On a drone's spray tank, a separate lid closes the filler, and this ring nut holds it down and is turned by a gloved hand with about 2 N m. Measured from the neck's top, the neck has an M120 x 3 outside thread 17 mm long; the lid's 116 mm flange is 2 mm thick, its underside 2.1 mm above the neck when shut, and a 109 mm round rim stands on it up to 11 mm and has to be held in the nut so that the two come off together. A foam ring between lid and neck needs about 70 N; the cap is wetted with pesticide, and we make 200 a year.

Polypropylene stands up to the chemicals and is tough enough for 70 N. The nut is injection moulded on a plain core and its thread is chased afterwards, which saves an unscrewing core at 200 a year. A bore of 120 mm, the thread's full diameter, would leave nothing to chase, so the nut is moulded with a bore of 116.7 mm right up to its flange. That leaves 1.65 mm a side for the thread, and still lets the lid's 116 mm flange through. Polypropylene shrinks by about 1.5%, so the core for it is about 118.5 mm. The 8.1 mm of bore above the thread are then turned out to 120 mm, to clear the neck's thread. The program draws the nut at this stage, turned out and ready for chasing.

The skirt reaches 15 mm below the neck's top and carries 11 mm of thread, nearly four turns. Measured from the thread's full diameter, its wall is 2.8 mm at the top and 3.2 mm at the foot, which is the draft; as moulded it is 1.65 mm thicker. A 3.5 mm flange turns inward over the lid. Its opening is 108.8 mm, 0.2 mm less than the lid's rim, so the lid presses in and stays.

For wet gloves there are 44 ribs round the skirt, out to 132 mm, about 9 mm apart. They taper by 1° to leave the mould. The upper edge is rounded 5 mm, so it doesn't cut into the palm.

CAD program (CadQuery, mm):

```python
"""Tank cap. A ribbed ring nut with a round shoulder, which presses the dish on its gasket."""

import cadquery as cq

NECK_D = 120
CAP_SKIRT = 15
CAP_THREAD_BORE, CAP_THREAD_L = 116.7, 11  # moulded at this bore up to the flange, turned out above the thread; M120 x 3 is chased last
CAP_WALL = 2.8
CAP_RIBS = 44
CAP_RIB_D = 132
CAP_R = 5
CAP_SEAT = 2.1
DISH_T = 2
DISH_BEAD_D = 109

CAP_FLANGE = CAP_SEAT + DISH_T

outer, top, bore = NECK_D / 2 + CAP_WALL, CAP_FLANGE + CAP_WALL + 0.7, DISH_BEAD_D / 2 - 0.1
thread_top = CAP_THREAD_L - CAP_SKIRT
section = [(bore, CAP_FLANGE), (NECK_D / 2, CAP_FLANGE), (NECK_D / 2, thread_top), (CAP_THREAD_BORE / 2, thread_top), (CAP_THREAD_BORE / 2, -CAP_SKIRT),
           (outer + 0.4, -CAP_SKIRT), (outer, top), (bore, top)]
cap = (
    cq.Workplane("XZ")
    .polyline(section)
    .close()
    .revolve(360, (0, 0, 0), (0, 1, 0))
    .faces(">Z")
    .edges(cq.selectors.RadiusNthSelector(1))
    .fillet(CAP_R)
)
ribs = (
    cq.Workplane("XY", origin=(0, 0, -CAP_SKIRT))
    .polarArray((outer + CAP_RIB_D / 2) / 2 - 0.75, 0, 360, CAP_RIBS)
    .rect(CAP_RIB_D / 2 - outer + 1.5, 3.4)
    .extrude(CAP_SKIRT + CAP_SEAT, taper=1)
)

result = cap.union(ribs)
```
